- A cover on the front of a robot's wrist. It hides the joint's screws and the cable to the hand, and moves with the hand.
- It sits on a flat metal cheek. Datum: the wrist axis on that face; x sideways, z up towards the arm.
- Cheek outline: a 31 mm radius round the axis, running down to a foot 52 mm wide between z = -45 and -54.
- M3 threads in the cheek at x ±17, z -34.
- A flat cable, 1.4 mm thick, comes out of a 14 mm hole on the axis. It bends down and runs about 2 mm off the face into the hand below z = -54.
- No load beyond knocks and handling; indoor use.
- 100 a year, and the shape may still change.

Nothing here carries load, and at 100 a year with a shape that may change a mould does not pay. I sinter it in PA12 and paint it silver.

The cap follows the cheek's outline, 5.5 mm thick with a 2.5 mm round on the outer edge, except along the bottom. Over the axis a 54 mm disc rises to 7 mm. Behind it a 48 mm recess, 5 mm deep, gives the cable room to bend out of the hole and leaves a 2 mm wall.

From there a channel 10 mm wide and 4 mm deep runs down and out through the lower edge. Below the disc only 1.5 mm of wall remains over it, which is acceptable for a cover. The lower edge stays square: a 2.5 mm round would leave the cap only 3 mm thick there, less than the channel is deep, so the wall would thin to nothing and break open about 0.2 mm short of the edge. Without it the 1.5 mm wall runs right to the end.

The two screws pass through solid material beside the channel. Their heads sit in counterbores on a 2.5 mm floor, below the surface, so they do not catch.

The model, in CadQuery:

```python
"""Wrist cap. The wrist axis is the y axis; the cheek's face lies at y = -39, and the cap stands out from it toward -y."""

import math
import cadquery as cq

FLANGE_DROP = 54
CLEARANCE = {2: 2.4, 3: 3.4, 4: 4.5, 5: 5.5, 6: 6.6, 8: 8.4}
COUNTERBORE = {3: 6.4, 4: 7.6, 5: 9.5, 6: 11, 8: 15}
WALL = 2
BOSS_FLOOR = 2.5
SMALL_OD = 62  # the wrist's joint module
SMALL_HALF = 31
CHEEK_T = 8
FLANGE_T = 9
BRACKET_HALF, WRIST_CAP_SCREWS = 26, [(-17, -34), (17, -34)]
WRIST_CAP_H = 7

face = -SMALL_HALF - CHEEK_T


def station(depth=0):
    """A workplane at a depth from the mating face outward, drawn in (x, z)."""
    return cq.Workplane("XZ", origin=(0, face - depth, 0))


def wrist_cheek_outline():
    """The round of the joint, run out by tangents to the corners of the flange."""
    r = SMALL_OD / 2
    shoulder = FLANGE_T - FLANGE_DROP
    angle = math.atan2(shoulder, BRACKET_HALF) + math.acos(r / math.hypot(BRACKET_HALF, shoulder))
    u, v = r * math.cos(angle), r * math.sin(angle)
    return (
        station()
        .moveTo(-u, v)
        .lineTo(-BRACKET_HALF, shoulder)
        .lineTo(-BRACKET_HALF, -FLANGE_DROP)
        .lineTo(BRACKET_HALF, -FLANGE_DROP)
        .lineTo(BRACKET_HALF, shoulder)
        .lineTo(u, v)
        .threePointArc((0, r), (-u, v))
        .close()
    )


cap = wrist_cheek_outline().extrude(WRIST_CAP_H - 1.5)
cap = cap.faces("<Y").edges("not <Z").fillet(2.5)  # the lower edge stays square, to keep the wall over the cable way
cap = cap.union(station().circle(SMALL_OD / 2 - 4).extrude(WRIST_CAP_H))
cap = cap.faces("<Y").edges().fillet(1)
cap = cap.cut(station().center(0, -FLANGE_DROP / 2).rect(10, FLANGE_DROP + 10).extrude(4))  # cable way
cap = cap.cut(station().circle(SMALL_OD / 2 - 7).extrude(WRIST_CAP_H - WALL))

# Screw holes from the mating face outward; the heads bear at BOSS_FLOOR.
cap = cap.cut(station().pushPoints(WRIST_CAP_SCREWS).circle(CLEARANCE[3] / 2).extrude(WRIST_CAP_H))
cap = cap.cut(
    station(BOSS_FLOOR).pushPoints(WRIST_CAP_SCREWS).circle(COUNTERBORE[3] / 2).extrude(WRIST_CAP_H - BOSS_FLOOR)
)

result = cap
```
